When a prosthetic ring finger bends at the knuckle, a rod should curl its tip as well. I need that rod.

Origin on the knuckle axis; x runs along the open finger, z to the grip side. One end turns on a fixed 2 mm pin at x, z = (2.0, −3.2). The other end turns on a 2 mm pin in the fingertip, which stands at (33.2, 3.1) in the open hand. The finger swings 80° about the origin and carries the tip's hinge, at (31, −0.5). Round this hinge, in the rod's plane, is a boss 4.4 mm across, which the rod must clear.

The rod runs in a slot 1.9 mm wide in the nylon finger. It pulls to curl the tip, with 50 N at most. Play at the pins shows as a loose fingertip. Expect sweat and no oil. 100 a year.

A straight bar 2.4 mm wide between the pins would pass 3.1 mm from the hinge's axis. Less half its width that leaves 1.9 mm, and the boss has a radius of 2.2. So the rod has a knee at (23, 3.7), which lifts the bar clear by about 0.35 mm; the eye at its end clears the boss by 0.1 mm.

The knee adds bending: it stands 2.6 mm off the line of pull, and 50 × 2.6 / 1.15 mm³ gives about 113 MPa, plus 17 in tension. Spring steel 301 takes this easily and resists sweat.

The rod is flat, so it is laser-cut from 1.2 mm sheet with no bending, which leaves 0.7 mm in the slot. Round eyes of 3.8 mm surround the pins. Their holes are reamed to 2.03 mm after cutting, since play here shows at the fingertip. Tumbling takes off the burrs that would wear the nylon.

The model, in CadQuery:

```python
"""Ring rod, drawn flat: origin and x as in the brief, y is the brief's z, and the thickness runs along z."""

import math
import cadquery as cq

FOLLOWERS = {"ring": cq.Vector(31, 0, -0.5), "little": cq.Vector(21, -14.2, -4.6)}  # the fingertips' hinges, from the knuckle axis
FOLLOWER_SETS = {"ring": 14, "little": 6}
ROD_T = 1.2
ROD_W = 2.4
ROD_EYE_R = 1.9
ROD_HOLE = 2.03
ROD_KNEE = cq.Vector(-8, 0, 4.2)
ROD_ANCHOR, ROD_CRANK = cq.Vector(2, 0, -3.2), cq.Vector(3, 0, 3)  # the fixed pin, from the knuckle axis; the fingertip's pin, from its hinge and along the tip
CRANKS = {
    finger: cq.Vector((cq.Location(at) * cq.Location((0, 0, 0), (0, 1, 0), -FOLLOWER_SETS[finger]) * cq.Location(ROD_CRANK)).toTuple()[0])
    for finger, at in FOLLOWERS.items()
}

finger = "ring"

anchor, knee, crank = ROD_ANCHOR, FOLLOWERS[finger] + ROD_KNEE, CRANKS[finger]
pins = [(anchor.x, anchor.z), (crank.x, crank.z)]

part = cq.Workplane("XY")
for a, b in ((anchor, knee), (knee, crank)):
    length = math.hypot(b.x - a.x, b.z - a.z)
    angle = math.degrees(math.atan2(b.z - a.z, b.x - a.x))
    part = part.union(
        cq.Workplane("XY")
        .pushPoints([((a.x + b.x) / 2, (a.z + b.z) / 2)])
        .slot2D(length + ROD_W, ROD_W, angle)
        .extrude(ROD_T)
    )
for pin in pins:
    part = part.union(cq.Workplane("XY").pushPoints([pin]).circle(ROD_EYE_R).extrude(ROD_T))

part = part.cut(cq.Workplane("XY").pushPoints(pins).circle(ROD_HOLE / 2).extrude(ROD_T))

result = part
```
